We buy truck tyres, 112 x 52 mm, and need rims for the two driven wheels of one robot a year.

All positions are from the tyre's middle plane, outward positive. The tyre's beads sit on 56 mm, with their outer faces at ±21 mm, and are glued. The air inside must be able to escape when the tyre is squeezed. A 12 mm wheel hexagon drives the rim; it is 6 mm long and its outer face is at -6. The axle is 5 mm thick as far as -2.5 and then M4 to +5.5, for a 9 mm washer, 0.8 mm thick, and a lock nut 5 mm high. The hub carrier, 16 mm in diameter, ends at -13 and must not rub.

Each wheel passes 0.9 N m and takes 36 N on landing.

Two rims don't pay for a mould, so they are printed in PA12 powder, in one piece.

The barrel is 56 mm outside with a 2 mm wall. Flanges of 61 mm stand just outside the beads and locate them for gluing; the rubber stretches over them.

The hexagon sits well inboard of the middle, so the web is a shallow cone from the hub out to the barrel. Its hexagonal pocket is 12.3 mm across flats and 5.5 mm deep, open toward the robot. The hub's inner end is at -11.5, 1.5 mm clear of the carrier. Where the nut clamps, the web is 4 mm thick and ends at -2. That is half a millimetre past the axle's full diameter, so the nut tightens on the rim.

Six 9 mm holes lighten the cone. A 2.5 mm hole through the barrel lets the tyre breathe.

The model, in build123d:

```python
"""Rim. About z, with the tyre's middle at the origin and the outer side at +z."""

import math
from build123d import *

ADD, CUT = Mode.ADD, Mode.SUBTRACT


def sin(degrees):
    return math.sin(math.radians(degrees))


def cos(degrees):
    return math.cos(math.radians(degrees))


def polar(centre, radius, angle):
    return centre[0] + radius * cos(angle), centre[1] + radius * sin(angle)


END_FLOAT = 0.4  # of a shaft or wheel between sintered faces
SHAFT_D = 5
JOINT_OUT = 68
YOKE_L = 13.5
YOKE_BOSS_H = 1.1
HUB_X = JOINT_OUT + YOKE_L + YOKE_BOSS_H + END_FLOAT
HUB_L = 21
HEX_X = HUB_X + HUB_L
HEX_AF = 12
HEX_L = 7
TRACK = 234
BEAD_D = 56
BEAD_HALF = 21
WEB_X, WEB_T, RIM_WALL = HEX_X + HEX_L, 4, 2


def rod(d, start, end, mode=ADD, end_d=None):
    """A cylinder, or a cone, from one point to another."""
    run = Vector(end) - Vector(start)
    with Locations(Plane(start, z_dir=run)):
        if end_d is None:
            Cylinder(d / 2, run.length, align=(Align.CENTER, Align.CENTER, Align.MIN), mode=mode)
        else:
            Cone(d / 2, end_d / 2, run.length, align=(Align.CENTER, Align.CENTER, Align.MIN), mode=mode)


def posts(d, places, z0, z1, mode=ADD):
    with Locations(*[(x, y, (z0 + z1) / 2) for x, y in places]):
        Cylinder(d / 2, abs(z1 - z0), mode=mode)


def turned(profile):
    """A solid of revolution about z, from (radius, z) corners."""
    with BuildPart(mode=Mode.PRIVATE) as body:
        with BuildSketch(Plane.XZ):
            Polygon(*profile, align=None)
        revolve(axis=Axis.Z)
    return body.part


seat, web = BEAD_D / 2, WEB_X - TRACK / 2
with BuildPart() as rim:
    lip = [(seat, BEAD_HALF), (seat + 2.5, BEAD_HALF), (seat + 2.5, BEAD_HALF + 1.5), (seat - RIM_WALL + 1, BEAD_HALF + 1.5), (seat - RIM_WALL, BEAD_HALF)]
    add(turned([*lip, *[(r, -z) for r, z in reversed(lip)]]))
    add(turned([(0, web - 5.5), (9, web - 5.5), (11, web), (seat - 1, web + 6), (seat - 1, web + 8.5), (10, web + WEB_T), (0, web + WEB_T)]))
    with BuildSketch(Plane.XY.offset(web)):
        RegularPolygon(HEX_AF / 2 + 0.15, 6, major_radius=False)
    extrude(amount=-6, mode=CUT)
    posts(SHAFT_D + 0.3, [(0, 0)], web, web + WEB_T, CUT)
    posts(9, [polar((0, 0), 18.5, 60 * k) for k in range(6)], web - 2, web + 10, CUT)
    rod(2.5, (seat - 4, 0, -10), (seat + 1, 0, -10), CUT)  # lets the tyre breathe

result = rim.part
```
